A drawn steel flange, 127 mm across and 1.8 mm thick, must be sealed to the 130 mm bore of an aluminium piston that slides 1.2 mm rearward over it at every shift. Both turn together at up to 6,500 rpm, when the oil in front of the flange reaches about 6.6 bar at its edge. The oil is at up to 130 °C. A clutch plate can float to 0.2 mm behind the flange's rear face, so nothing may stand proud there. Production is 300,000 a year.

Hot oil calls for FKM rubber. I mould it straight onto the edge of the steel flange, which bonds it without a groove or a separate ring to fit.

The lip is 130.4 mm across, so the bore squeezes it by 0.2 mm a side. Only a 0.6 mm land at the front, on the oil's side, has that size. Behind it the rubber tapers to 129 mm, so it clears the bore and rubs little as the piston slides.

Front and back are flush with the flange, which keeps the 0.2 mm gap to the clutch plate.

The model, in FreeCAD:

```python
"""Balance lip. Vulcanised to the flange's edge, and flush with its back, clear of the clutch plate behind it.

z runs rearward; the flange's front face lies at z = 45.7, not at the origin.
"""

import FreeCAD as App
import Part
from FreeCAD import Vector

BALANCE_R = 65
CAP_T = 1.8
CAP_R = BALANCE_R - 1.5
CAP_Z = 45.7

front, back = CAP_Z, CAP_Z + CAP_T
profile = Part.makePolygon([
    Vector(CAP_R, 0, front),
    Vector(BALANCE_R + 0.2, 0, front),
    Vector(BALANCE_R + 0.2, 0, front + 0.6),
    Vector(CAP_R + 1, 0, back),
    Vector(CAP_R, 0, back),
    Vector(CAP_R, 0, front),
])
lip = Part.Face(profile).revolve(Vector(0, 0, 0), Vector(0, 0, 1), 360)

result = lip
Part.show(result)
```
